Three of these wheels share the load between the sun and the fixed ring of a planetary gearbox.

- Sun: 12 teeth, shift +0.45. Ring: 108 teeth. Module 0.6, 20 degrees. The wheel's axis is 18 mm from the gearbox axis.
- Backlash: 0.05 mm in each mesh, half of it from this wheel.
- It turns on a needle bearing with a drawn cup, 14 mm outside and 10 mm long, pressed into the wheel.
- Axial positions are from the carrier's face. A thrust washer ends at 0.5 mm. The pin's head, 16 mm across, has a second washer facing it at 12.7 mm; the head itself ends at 14.7 mm. A fixed wall stands at 15.5 mm.
- Pin load: 704 N continuous, 1,130 N peak, at 180 rpm in grease.
- 9,000 a year.

Wide teeth lower the flank load, yet the pin's head takes up length on the side away from the carrier. I let the head into the wheel: a recess 18 mm across and 2 mm deep allows 14 mm of tooth width, while the hub between the washers is 12 mm and keeps 0.2 mm of end play.

The wheel has 48 teeth with a shift of -0.45 and is 29.46 mm across. Neighbouring planets, 31.2 mm apart, clear each other by 1.7 mm. Over the recess, 4.4 mm of rim is left under the tooth roots.

The material is 16MnCr5, turned, hobbed and case-hardened, with barrel-polished flanks. The bore and thrust faces are ground after hardening, since heat moves them. The bore is 13.98 mm, because a drawn cup is thin and takes its roundness from its seat. Chamfered tooth ends help the wheel into mesh.

CAD program (build123d, mm):

```python
"""Planet gear. z = 0 is the end with the recess, 14.6 mm from the carrier's face at mid-play; z runs toward the carrier."""

import math
from build123d import *

FINE_PRESS = 0.02
LEAD = 0.5  # lead-in chamfer
EDGE = 0.3  # broken edge
NEEDLE_OD = 14
MODULE, PRESSURE_ANGLE, SHIFT, THINNING = 0.6, 20, 0.45, 0.025  # each wheel gives half the backlash
PLANET_TEETH = 48
PLANET_D = MODULE * (PLANET_TEETH + 2 - 2 * SHIFT)
PLANET_W = 14
PLANET_SINK_D, PLANET_SINK = 18, 2  # takes the pin's head; the needles so lie toward the carrier, which evens the load along the sun as it winds up
UP = (Align.CENTER, Align.CENTER, Align.MIN)


def polar(radius, angle):
    return radius * math.cos(math.radians(angle)), radius * math.sin(math.radians(angle))


def outline(origin, *corners):
    """A half section as (radius, z), from corners (diameter, station) or (diameter, station, chamfer)."""
    spots = [Vector(c[0] / 2, c[1] - origin) for c in corners]
    points = []
    for k, (corner, spot) in enumerate(zip(corners, spots)):
        if len(corner) == 3:
            points += [spot + (other - spot).normalized() * corner[2] for other in (spots[k - 1], spots[(k + 1) % len(spots)])]
        else:
            points.append(spot)
    return [(p.X, p.Y) for p in points]


def half_section(points, radius=0):
    with BuildSketch(Plane.XZ) as section:
        Polygon(*points, align=None)
        if radius:
            fillet([v for v in section.vertices() if v.X > 0], radius)
    return section.sketch


def flank(teeth, shift, root_d, tip_d, thinning, steps=4):
    """Points (radius, half the tooth's angle) up an involute flank."""
    alpha = math.radians(PRESSURE_ANGLE)
    pitch_r = MODULE * teeth / 2
    base_r = pitch_r * math.cos(alpha)
    half = (MODULE * (math.pi / 2 + 2 * shift * math.tan(alpha)) - thinning) / (2 * pitch_r) + math.tan(alpha) - alpha
    start = max(base_r, root_d / 2)
    radii = [start + (tip_d / 2 - start) * k / steps for k in range(steps + 1)]
    rolls = [math.acos(min(1, base_r / r)) for r in radii]
    return [(r, math.degrees(half - math.tan(a) + a)) for r, a in zip(radii, rolls)]


def gear(teeth, shift, root_d, tip_d, thinning, first=0):
    """The outline of a spur gear, with a tooth at the angle first."""
    side, step = flank(teeth, shift, root_d, tip_d, thinning), 360 / teeth
    foot = side[0][1]
    edges = []
    for middle in (first + k * step for k in range(teeth)):
        for way in (-1, 1):
            edges.append(Edge.make_spline([polar(r, middle + way * a) for r, a in side]))
            if side[0][0] > root_d / 2:
                edges.append(Edge.make_line(polar(root_d / 2, middle + way * foot), polar(side[0][0], middle + way * foot)))
        edges.append(Edge.make_three_point_arc(*(polar(tip_d / 2, middle + way * side[-1][1]) for way in (-1, 0, 1))))
        edges.append(Edge.make_three_point_arc(*(polar(root_d / 2, middle + a) for a in (foot, step / 2, step - foot))))
    return Face(Wire.combine(edges)[0])


PLANET_BORE = NEEDLE_OD - FINE_PRESS

with BuildPart() as planet:
    extrude(gear(PLANET_TEETH, -SHIFT, PLANET_D - 4.5 * MODULE, PLANET_D, THINNING), amount=PLANET_W, dir=(0, 0, 1))
    Hole(PLANET_BORE / 2)
    Cylinder(PLANET_SINK_D / 2, PLANET_SINK, align=UP, mode=Mode.SUBTRACT)
    rims = planet.edges().filter_by(GeomType.CIRCLE).sort_by(SortBy.RADIUS)
    mouth, corner = rims[2:4].sort_by(Axis.Z)
    chamfer([*rims[:2], mouth], EDGE)
    chamfer(corner, LEAD)
    for end, way in ((0, 1), (PLANET_W, -1)):  # the ends of the teeth lead into mesh
        revolve(half_section(outline(0, (PLANET_D - 2 * LEAD, end), (PLANET_D + 2 * LEAD, end), (PLANET_D + 2 * LEAD, end + 2 * way * LEAD))), mode=Mode.SUBTRACT)

result = planet.part
```
